A computer module plugs onto the back of a carrier board, and its connectors set the boards 3.0 mm apart. At each of four corners an M2 screw passes through the carrier, this part and the module into a threaded insert, and must not bend the boards as it is tightened. The carrier is 1.2 mm thick, with a plated 3.0 mm hole at each place. The part has to stay on the carrier when the module is unplugged, and is fitted in the same run as the board's other components. The yearly need is 12,000.

It has to be soldered, so I choose tinned brass; aluminium would not take the solder. It is a turned piece of a common catalogue kind. The body is 3.0 mm long, equal to the connectors' height, so the screw clamps solid metal and the boards stay flat. It is 4.35 mm across, which leaves a shoulder 0.7 mm wide round the carrier's hole. A 2.8 mm pilot stands in the 3.0 mm plated hole, centres the spacer and leaves 0.1 mm all round for solder. The pilot is 1.0 mm long and the board 1.2 mm thick, so the screw's head bears on the board and never on the pilot. The 2.2 mm bore clears the M2 screw.

The part in CadQuery (millimetres):

```python
"""Module spacer. Its pilot stands in a plated hole of the carrier board."""

import cadquery as cq

MODULE_STACK = 3.0
SPACER_D = 4.35
SPACER_PILOT = (2.8, 1.0)

result = (
    cq.Workplane("XY")
    .circle(SPACER_D / 2)
    .extrude(MODULE_STACK)
    .faces(">Z")
    .workplane()
    .circle(SPACER_PILOT[0] / 2)
    .extrude(SPACER_PILOT[1])
    .faces(">Z")
    .workplane()
    .hole(2.2)
)
```
